Grass and mud thrown up by a robotic mower's right rear wheel must be kept off its body, and people will lean on whatever covers that wheel. In a frame on the ground under the rear axle (x left, y to the tail), the tyre has a 123 mm radius about z 123 and spans x −212.5 to −267.5. The fender stands on a thin tail cover at z 230, over posts for four 4.2 mm screws at x −107 and −133, y 26 and 70; the tail cover is open between y 36.5 and 59.5 outboard of x −97. The body's lower edge passes above the root at z 253 (y 20). A hand may press down with 100 N at x −228. Each year 60,000 are made.

The fender is a cantilever: all four screws are at its inner end, and the hand presses 95 mm outside the outer pair. That is 9.5 N m. With the screw rows 26 mm apart, the inner pair is pulled with 365 N, about 180 N each.

A 3 mm sheet alone would be too soft, so three ribs run underneath through the opening in the tail cover. At the outer screws rib and sheet are 23 mm deep together. Three ribs of 1.6 mm give 423 mm³, and 9,500 / 423 = 22 MPa without counting the sheet's width. ASA bears that for a short push, but the margin must be tested.

The sheet arches over the wheel with about 17 mm above the middle of the tyre, to let clods pass. Its edge comes closer: it is 7 mm deep, which stiffens the sheet, and bevelled on top. ASA suits the sun, and the gate sits at the hidden root.

CAD program (build123d, mm):

```python
"""Right fender."""

import math
from build123d import *

WALL = 3  # floor under the screw heads
DRAFT = 1  # degrees
LARGE = dict(boss=9.5, pilot=3.3, clear=4.6, well=10)  # thread-forming screws
TAIL_TOP = 230
FENDER_Y, FENDER_R, FENDER_WALL, FENDER_RIM, FENDER_BEVEL = 25, 1000, 3, 7, 3
FENDER_SECTION = [(90, 240), (120, 240), (150, 240.5), (172, 245.5), (198, 260), (228, 267), (252, 264), (270, 256)]  # x, z
FENDER_PLAN = [(265, -74), (265, 119), (204, 114), (190, 82), (94, 80), (94, 16), (190, 14), (211, -69)]
FENDER_SCREWS = [(x, y) for x in (107, 133) for y in (26, 70)]
FENDER_RIBS, FENDER_KEEL = (39.5, 48, 56.5), [(99, 238), (106, 217), (168, 217), (212, 252), (246, 263)]  # y; their lower edge as x, z


def slope(degrees):
    return math.tan(math.radians(degrees))


def pin(d, z0, z1, at=(0, 0)):
    return Solid.make_cylinder(d / 2, abs(z1 - z0), Plane((at[0], at[1], min(z0, z1))))


def boss(d, root, tip, at=(0, 0), draft=DRAFT):
    """A drafted round, d across at its tip."""
    radii = (d / 2 + abs(tip - root) * slope(draft), d / 2)
    return Solid.make_cone(*radii[:: 1 if tip > root else -1], abs(tip - root), Plane((at[0], at[1], min(root, tip))))


def pins(d, z0, z1, places):
    return [pin(d, z0, z1, at) for at in places]


def bosses(d, root, tip, places, draft=DRAFT):
    return [boss(d, root, tip, at, draft) for at in places]


def outline(points, r=0.0, plane=Plane.XY):
    with BuildSketch() as sketch:
        turn = sum(a[0] * b[1] - a[1] * b[0] for a, b in zip(points, [*points[1:], points[0]]))
        Polygon(*(points if turn > 0 else points[::-1]), align=None)
        if r:
            fillet(sketch.vertices(), r)
    return plane * sketch.face()


def oblong(x0, x1, y0, y1, grow=0.0):
    return [(min(x0, x1) - grow, min(y0, y1) - grow), (max(x0, x1) + grow, min(y0, y1) - grow), (max(x0, x1) + grow, max(y0, y1) + grow),
            (min(x0, x1) - grow, max(y0, y1) + grow)]


def ruled(*faces):
    return Solid.make_loft([face.outer_wire() for face in faces], ruled=True)


def pad(x0, x1, y0, y1, root, tip, r=0.0, draft=DRAFT):
    """A drafted block with rounded corners, of the given size at its tip."""
    grow = abs(tip - root) * slope(draft)
    return ruled(outline(oblong(x0, x1, y0, y1, grow), r and r + grow, Plane.XY.offset(root)), outline(oblong(x0, x1, y0, y1), r, Plane.XY.offset(tip)))


def rib(a, b, root, tip, thick=1.8):
    length, angle = math.dist(a, b), math.degrees(math.atan2(b[1] - a[1], b[0] - a[0]))
    return Pos(a[0], a[1]) * Rot(Z=angle) * pad(0, length, -thick / 2, thick / 2, root, tip, draft=0.6)


def prism(face, way):
    return Solid.extrude(face, Vector(way))


def along_y(points, y0, y1, r=0.0):
    """A prism of an (x, z) outline."""
    return prism(outline(points, r, Plane.XZ.offset(-y0)), (0, y1 - y0, 0))


def fender_sheet(depth):
    """The fender's arched surface, thickened downward."""
    top = [Vector(x, FENDER_Y, z) for x, z in FENDER_SECTION]
    under = [p - Vector(0, 0, depth) for p in top]
    section = Face(Wire([Edge.make_spline(top), Edge.make_line(top[-1], under[-1]), Edge.make_spline(under[::-1]), Edge.make_line(under[0], top[0])]))
    spine = Axis((0, FENDER_Y, max(z for _, z in FENDER_SECTION) - FENDER_R), (1, 0, 0))
    return Solid.revolve(section.rotate(spine, -8), 16, spine)


def make_fender_left():
    plan = outline(FENDER_PLAN, 9, Plane.XY.offset(225))
    keel = along_y([*FENDER_KEEL, (FENDER_KEEL[-1][0], 275), (FENDER_KEEL[0][0], 275)], 0, 100) & fender_sheet(60).moved(Pos(Z=-FENDER_WALL / 2))
    hollow = Solid.extrude_taper(Face(plan.outer_wire().offset_2d(-FENDER_WALL - 0.5)), (0, 0, 50), 2 * DRAFT)
    with BuildPart() as part:
        add(fender_sheet(FENDER_RIM))
        add(Solid.extrude_taper(plan, (0, 0, 50), DRAFT), mode=Mode.INTERSECT)
        chamfer(max(part.faces().sort_by(SortBy.AREA)[-2:], key=lambda face: face.center().Z).edges(), FENDER_BEVEL)
        add((hollow & fender_sheet(12)) - fender_sheet(FENDER_WALL), mode=Mode.SUBTRACT)
        add([rib((90, y), (260, y), 275, 215, 1.6) & keel for y in FENDER_RIBS])
        add(bosses(14, FENDER_SECTION[0][1] - 2, TAIL_TOP, FENDER_SCREWS))
        add(bosses(LARGE["well"], 250, TAIL_TOP + WALL, FENDER_SCREWS), mode=Mode.SUBTRACT)
        add(pins(LARGE["clear"], TAIL_TOP, 250, FENDER_SCREWS), mode=Mode.SUBTRACT)
    return part.part


with BuildPart() as part:
    add(mirror(make_fender_left(), Plane.YZ, mode=Mode.PRIVATE))

result = part.part
```
